- End cap of a drone's left inner wing panel, whose foam is glued into it. It carries the aileron's servo and the latches for the outer panel.
- Datum: leading edge at the joint face; y aft, z up, depth inboard.
- Section: chord 258, 12% thick, 3% camber, set at 2.9°.
- Sleeves: 14 mm at y 41, z 2; 12 mm at y 166, z −1.
- Servo: 22.8 × 12 mm, 28 deep, output axis at y 191, z −3.7, pointing out of the joint. Its body lies aft, along the section's middle. The ears rest 12 deep, with 2.2 × 9.5 tapping screws 8.6 ahead and 19.2 behind the axis. It must come out through the joint face.
- Two latches at y 72 and 144: 6 wide, hook leg 4.5 and foot 13.7 under the upper face. A spring lifts each latch's shoulder, 11 wide, against a stop 3 under that face, and the hook needs room to drop 1.8.
- Servo stall torque: 0.38 N·m.
- 400 a year, outdoors.

The servo is the difficulty. Near its rear end the wing is only about 15 mm thick, and a 12 mm servo with walls needs more. I let its housing stand about 2 mm proud of the wing there, rather than thin the walls.

PA6-GF30, injection-moulded, holds the screws and the latches' feet. The rib is a cup open inboard, 6 deep at the nose and 14 over the middle, with walls 1.5 mm thick at the web, which draft thins to 1.1 at the deepest rim. The housing runs 31 deep, past the servo's end, and is open at the back for the lead.

The ears lie on a floor 12 down, over two bosses 7.5 long. At stall the screws, 27.8 mm apart, share 0.38 / 0.0278 = 14 N each, which is little for such bosses. The servo lifts out toward the joint once the outer panel is off. Each latch has a window for its hook, a slot for its foot and a notch for its button.

The part in FreeCAD (millimetres):

```python
"""Left servo rib. The joint face is x = 0, and inboard is -x. y and z are the aircraft's: the leading edge lies at y 348, z 210."""

import math
import FreeCAD as App
import Part
from FreeCAD import Vector

WING_Y, WING_Z, CHORD = 348, 210, 258
INCIDENCE, THICKNESS, CAMBER = 2.9, 0.12, 0.03
EDGE = 3  # thickness of the blunt trailing edge
SPARS = ((389, 212, 12), (514, 209, 10))  # y, z, diameter
SLEEVE_WALL = 1
HINGE_Y = 539
HINGE_Z = 206.3
CELL_WALL = 3.5
LATCH_Y = (420, 492)
GAP, WEB, BAND, PROUD, DRAFT = 0.1, 1.6, 1.1, 0.4, math.tan(math.radians(1))
RIB_WINDOWS = ((359, 378), (401, 412))
OUTER_WINDOW = (430, 482)
SERVO_RIB = [(6, 340), (14, 460, 400), (14, 560), (7, 575), (7, 615)]  # depth, y
SERVO_BOX = (523, 571, 31)  # front, rear, depth
LATCH_W = 6
LATCH_T = 1.6
LATCH_DEEP = 4.5
LATCH_R = 4.6
BARB = 1.3
LATCH_STROKE = BARB + 0.5
LATCH_SHOULDER = 11
LATCH_STOP = 3
WELL_WALL, PILOT_D = 1.8, 1.8  # wall of the servo's well, and pilot hole for its screws
SERVO_L = 22.8
SERVO_W = 12
SERVO_AXIS = 6
SERVO_EAR = -12
SERVO_HOLES = (-8.6, 19.2)
SERVO_BOSS = 7.5
ACROSS = App.Rotation(Vector(1, 1, 1), 120)  # turns x to y, y to z and z to x


def block(x0, x1, y0, y1, z0, z1):
    return Part.makeBox(x1 - x0, y1 - y0, z1 - z0, Vector(x0, y0, z0))


def rod(a, b, d):
    way = Vector(*b) - Vector(*a)
    return Part.makeCylinder(d / 2, way.Length, Vector(*a), way)


def pin(a, b, d):
    """A moulded peg or boss of diameter d at a, with draft toward b."""
    way = Vector(*b) - Vector(*a)
    return Part.makeCone(d / 2, d / 2 - DRAFT * way.Length, way.Length, Vector(*a), way)


def outline(corners):
    """A face through corners (x, y) or (x, y, radius)."""
    points = [Vector(c[0], c[1], 0) for c in corners]
    rounds = []
    for i, corner in enumerate(corners):
        p = points[i]
        if len(corner) > 2:
            r = corner[2]
            a = (points[i - 1] - p).normalize()
            b = (points[(i + 1) % len(points)] - p).normalize()
            half = a.getAngle(b) / 2
            middle = p + (a + b).normalize() * (r / math.sin(half) - r)
            rounds.append((p + a * (r / math.tan(half)), middle, p + b * (r / math.tan(half))))
        else:
            rounds.append((p,))
    edges = []
    for before, here in zip([rounds[-1], *rounds], rounds):
        edges.append(Part.LineSegment(before[-1], here[0]).toShape())
        if len(here) > 1:
            edges.append(Part.Arc(*here).toShape())
    return Part.Face(Part.Wire(edges))


def slab(face, z0, z1):
    return face.translated(Vector(0, 0, z0)).extrude(Vector(0, 0, z1 - z0))


def half_thickness(u, thick):
    """Of a NACA four-digit section with a blunt trailing edge, at the share u of its chord."""
    return 5 * thick * (0.2969 * u ** 0.5 - 0.126 * u - 0.3516 * u ** 2 + 0.2843 * u ** 3 - 0.1036 * u ** 4) + EDGE / 2 * u


def mean_line(y):
    u = min(max((y - WING_Y) / CHORD, 0), 1)
    return WING_Z - (y - WING_Y) * math.tan(math.radians(INCIDENCE)) + 4 * CAMBER * CHORD * u * (1 - u)


def wing_half(y):
    return half_thickness((y - WING_Y) / CHORD, THICKNESS * CHORD)


def wing_section(x, inset=0, end=1):
    """A section across x, about the wing's mean line."""
    def point(a):
        y = WING_Y + a * a * CHORD
        return Vector(x, y, mean_line(y) - math.copysign(half_thickness(a * a, THICKNESS * CHORD), a))

    points = []
    for k in range(-12, 13):
        a = math.sqrt(end - inset / CHORD) * k / 12
        way = (point(a + 0.001) - point(a - 0.001)).normalize()
        points.append(point(a) + Vector(0, -way.z, way.y) * inset)
    curve = Part.BSplineCurve()
    curve.interpolate(Points=points, Parameters=[float(k) for k in range(25)])
    return Part.Wire([curve.toShape(), Part.LineSegment(points[-1], points[0]).toShape()])


def cup_outside(depth):
    """The rib is a cup that caps the foam: its web lies at the joint face, and it opens inboard."""
    return Part.makeLoft([wing_section(-GAP, -PROUD), wing_section(-depth, DRAFT * depth - PROUD)], True, True)


def cup_inside(depth, end):
    depth += 1
    return Part.makeLoft([wing_section(-WEB, BAND, end), wing_section(-depth, BAND - DRAFT * (depth - WEB) * 0.7, end)], True, True)


def rim_limit(rim):
    """All that lies between the joint face and a cup's rim, which is given as rows of depth and y."""
    return slab(outline([(5, rim[0][1]), *((-r[0], *r[1:]) for r in rim), (5, rim[-1][1] + 0.5)]), -100, 300)


def wing_latch(y):
    """The place of a latch on the upper face at the joint."""
    return Vector(0, y, mean_line(y) + wing_half(y))


def wing_servo():
    """The servo's case lies aft of the aileron's hinge, along the wing's mean line."""
    tail = CHORD + WING_Y
    tilt = math.degrees(math.atan2(mean_line(tail) - HINGE_Z, tail - HINGE_Y))
    return App.Placement(Vector(0, HINGE_Y, HINGE_Z), App.Rotation(Vector(1, 0, 0), tilt) * ACROSS)


def latch_stop(at):
    """A pad under the rib's band, against which the spring holds the latch's shoulder."""
    w = LATCH_SHOULDER / 2
    return slab(outline([(0, -w - 0.7), (0, w + 0.7), (-WEB - 3, w), (-WEB - 3, -w)]), -LATCH_STOP, 3).translated(at)


def latch_seat(at):
    """What a latch needs of its own rib: a window for the hook, a slot for its foot, a notch for its button."""
    w, foot = LATCH_W / 2 + 0.3, -LATCH_DEEP - 2 * LATCH_R
    notch = slab(outline([(-4, -w), (-4, w), (-20, w + 0.6), (-20, -w - 0.6)]), -3.5, 4)
    return [s.translated(at) for s in (block(-3, 1, -w, w, -LATCH_DEEP - LATCH_T - LATCH_STROKE, -LATCH_STOP), notch,
                                       block(-3, 1, -LATCH_W / 2 - 0.05, LATCH_W / 2 + 0.05, foot - 0.05, foot + LATCH_T + 0.05))]


def well(x0, x1, half, floor, top, r):
    """A drafted prism from x0 to x1, which widens from floor to top."""
    def section(z):
        more = DRAFT * (z - floor)
        left, right, side = x0 - more, x1 + more, half + more
        face = outline([(x, y, r + more) for x, y in ((left, -side), (right, -side), (right, side), (left, side))])
        return face.OuterWire.translated(Vector(0, 0, z))
    return Part.makeLoft([section(floor), section(top)], True, True)


def servo_bosses(at):
    """A servo goes in from the joint face, and its ears lie on the floor of a well."""
    return [pin((x, 0, SERVO_EAR - 1), (x, 0, SERVO_EAR - SERVO_BOSS), 5.4).transformed(at.toMatrix()) for x in SERVO_HOLES]


def servo_holes(at):
    deep = SERVO_BOSS + 1
    window = well(-SERVO_AXIS - 0.25, SERVO_L - SERVO_AXIS + 0.25, SERVO_W / 2 + 0.25, -0.5, deep, 0.5)
    ears = at * App.Placement(Vector(0, 0, SERVO_EAR), App.Rotation(Vector(1, 0, 0), 180))
    return [hole.transformed(ears.toMatrix()) for hole in (window, *(rod((x, 0, -0.5), (x, 0, deep), PILOT_D) for x in SERVO_HOLES))]


def spar_holes(x0, x1, wall, play):
    return [rod((x0, y, z), (x1, y, z), d + 2 * wall + play) for y, z, d in SPARS]


def cell(front, rear, x0, x1):
    """A window from x0 to x1 that stays CELL_WALL inside the wing's faces."""
    top = [(y, mean_line(y) + wing_half(y) - CELL_WALL, 2) for y in (front, rear)]
    bottom = [(y, mean_line(y) - wing_half(y) + CELL_WALL, 2) for y in (rear, front)]
    return slab(outline(top + bottom), x0, x1).transformed(App.Placement(Vector(), ACROSS).toMatrix())


def rib_windows(*more):
    return [cell(front, rear, -3, 3) for front, rear in (*RIB_WINDOWS, *more)]


def servo_box(x0, x1, front, rear, inset, lean):
    """The servo's housing in the outer rib: it follows the wing's faces in front and stands above them behind."""
    def section(x, less):
        ends = [(y, mean_line(HINGE_Y) - (y - HINGE_Y) * 0.13, 10.1 - (y - HINGE_Y) * 0.06 - less) for y in (front + less, rear - less)]
        points = [Vector(x, y, z + way * half) for way in (1, -1) for y, z, half in ends[::way]]
        return Part.makePolygon([*points, points[0]])
    return Part.makeLoft([section(x0, inset), section(x1, inset + lean * abs(x1 - x0))], True, True)


def wing_servo_well():
    return servo_box(1, SERVO_EAR, SERVO_BOX[0] - 1, SERVO_BOX[1], WELL_WALL - 0.2, DRAFT * 0.6)


def make_left_servo_rib():
    front, rear, depth = SERVO_BOX
    servo = wing_servo()
    rib = cup_outside(16).common(rim_limit(SERVO_RIB))
    rib = rib.fuse(servo_box(-GAP, -depth, front, rear, -0.2, DRAFT * 0.6)).removeSplitter()
    inside = cup_inside(16, 0.97)
    ahead = inside.common(slab(outline([(0, 300), (0, front - 1.2), (-20, front - 0.9), (-20, 300)]), 150, 250))
    rib = rib.cut(ahead.cut([latch_stop(wing_latch(y)) for y in LATCH_Y]))
    rib = rib.cut(inside.common(block(-20, 0, rear + 0.1, 650, 150, 250)))
    rib = rib.cut([wing_servo_well(), servo_box(SERVO_EAR - WELL_WALL, -depth - 1, front - 6, rear, WELL_WALL, -DRAFT * 0.6)])
    rib = rib.fuse(servo_bosses(servo)).removeSplitter()
    rib = rib.cut([*servo_holes(servo), *spar_holes(-3, 3, SLEEVE_WALL, 0.1), *rib_windows(OUTER_WINDOW)])
    for y in LATCH_Y:
        rib = rib.cut(latch_seat(wing_latch(y)))
    return rib.removeSplitter()


result = make_left_servo_rib()
Part.show(result)
```
